Inside a drill chuck's turning sleeve, this piece keeps three jaws at 120°, turns them with the sleeve and lifts them outward when they are drawn back. z = 0 is the chuck's front face; z runs rearward.
- Jaws: rib 4.95 mm wide under a back 7 mm wide and 2.1 mm thick at its crown. The back slopes 20°, passing radius 11.5 mm at z = 3.5. They slide 17.5 mm rearward; their heels then reach z = 33.5.
- Hood round it: the same cone, then a 42.9 mm bore.
- Shell: 36.1 mm bore from its front face at z = 34.5; end float 0.1 mm.
- Drive: a 4 m6 × 8 mm dowel, radial at z = 37, outer end at radius 20.9 mm, 43° from a jaw, in a notch of the shell.
- Spindle head inside: 22.8 mm across, from z = 11.7, moving back to z = 38.
- Fixed body: 22.4 mm boss from z = 38, flange face at z = 51.6.
- Drills up to 13 mm pass through.
- Torque 12 N·m; 5,000 a year.

The slots decide how this is made. I turn the blank from 42CrMo4 and cut each slot with a side-and-face cutter from the open front. The slots are then hardened and ground.

Each slot is 5 mm wide, 0.05 mm more than the rib. Above it a step 7.4 mm wide and 2.25 mm deep forms two ledges along the 20° slope. Drawn back, the jaws ride up these by their wings. The slots run out in a 31.5 mm arc behind the open jaws, which leaves an unbroken ring about 10 mm long at the rear to hold the three fingers together.

The spigot is 36.07 mm, ending at z = 51. The front cone lies 0.036 mm inside the hood's, so the hood steadies the fingers without pinching the slots. The bore is 23 mm for the spindle's head and 13.5 mm at the front for the drill.

The dowel is pressed into a 3.98 mm hole down to a step, over a 3.4 mm vent. At 12 N·m it carries about 615 N.

The part in build123d (millimetres):

```python
"""Jaw guide."""

from math import radians, tan
from build123d import *

FIT = 0.03  # play of ground fits, off the shaft
EDGE = 0.5
MOUTH_D, MOUTH_L = 23, 3.5
CONE_ANGLE = 20  # a side, as the jaws' backs slope
SLOPE = tan(radians(CONE_ANGLE))
SHELL_FRONT = 34.5
SPANNER_HOLES = 3
SHELL_BORE_D = 36.1
JAWS = 3
WING_T = 2.1
GUIDE_D, GUIDE_REAR, GUIDE_FLOAT = 40, 51, 0.1
GUIDE_GAP = GUIDE_FLOAT * SLOPE  # the hood's cone steadies the guide's nose, but doesn't pinch the slots
PASSAGE_D, GUIDE_BORE_D, GUIDE_STEP_Z = 13.5, 23, 11
SLOT_W, SLOT_RUN_OUT_R = 5, 31.5  # a slot ends in the arc of its cutter and wheel, behind the open jaw
SLOT_CENTRE_R, SLOT_CENTRE_Z = 33.5, 13.5  # of that arc
LEDGE_W, LEDGE_DEPTH = 7.4, WING_T + 0.15
PIN_L = 8
PIN_HOLE_D, PIN_VENT_D, PIN_Z, PIN_TOP_R = 3.98, 3.4, 37, 20.9  # the pin is pressed down to the step over the vent
JAW_ANGLE = 176
SPANNER_ANGLE = 99
PIN_ANGLE = SPANNER_ANGLE - JAW_ANGLE + 360 / SPANNER_HOLES  # between two jaws, in line with a spanner hole in the shell


def cone_z(d):
    """Where the hood's inner cone is d across."""
    return MOUTH_L + (d - MOUTH_D) / 2 / SLOPE


RAMP = Plane(origin=(MOUTH_D / 2, 0, MOUTH_L), x_dir=(SLOPE, 0, 1), z_dir=(1, 0, -SLOPE))
THIRDS = [Rot(Z=k * 360 / JAWS) for k in range(JAWS)]
RAMPS = [place * RAMP.location for place in THIRDS]
PIN_SEAT = Rot(Z=PIN_ANGLE) * Pos(PIN_TOP_R - PIN_L, 0, PIN_Z) * Rot(Y=90)
FROM_BASE = (Align.CENTER, Align.CENTER, Align.MIN)


def corner(sketch, r, z):
    """The corner of a half section that lies at radius r and height z."""
    return sketch.vertices().sort_by_distance((r, z, 0))[0]


spigot_r = (SHELL_BORE_D - FIT) / 2
with BuildPart() as guide:
    with BuildSketch(Plane.XZ) as section:
        Polygon((PASSAGE_D / 2, MOUTH_L), (MOUTH_D / 2 - GUIDE_GAP, MOUTH_L), (GUIDE_D / 2, cone_z(GUIDE_D + 2 * GUIDE_GAP)),
                (GUIDE_D / 2, SHELL_FRONT), (spigot_r, SHELL_FRONT), (spigot_r, GUIDE_REAR), (GUIDE_BORE_D / 2, GUIDE_REAR),
                (GUIDE_BORE_D / 2, GUIDE_STEP_Z), (PASSAGE_D / 2, GUIDE_STEP_Z), align=None)
        chamfer([corner(section, PASSAGE_D / 2, MOUTH_L), corner(section, spigot_r, GUIDE_REAR),
                 corner(section, GUIDE_BORE_D / 2, GUIDE_REAR)], EDGE)
    revolve(axis=Axis.Z)
    # a slot for each jaw's rib
    with BuildSketch(*[place * Plane.XZ.location for place in THIRDS]):
        SlotCenterPoint((SLOT_CENTRE_R, 0), (SLOT_CENTRE_R, SLOT_CENTRE_Z), 2 * SLOT_RUN_OUT_R)
    extrude(amount=SLOT_W / 2, both=True, mode=Mode.SUBTRACT)
    # ledges that carry its wings
    with BuildSketch(*RAMPS):
        Rectangle(2 * GUIDE_REAR, LEDGE_W)
    extrude(amount=-LEDGE_DEPTH, mode=Mode.SUBTRACT)
    # the drive pin's hole
    with Locations(PIN_SEAT):
        Cylinder(PIN_HOLE_D / 2, PIN_L, align=FROM_BASE, mode=Mode.SUBTRACT)
        Cylinder(PIN_VENT_D / 2, PIN_L, mode=Mode.SUBTRACT)

result = guide.part
```
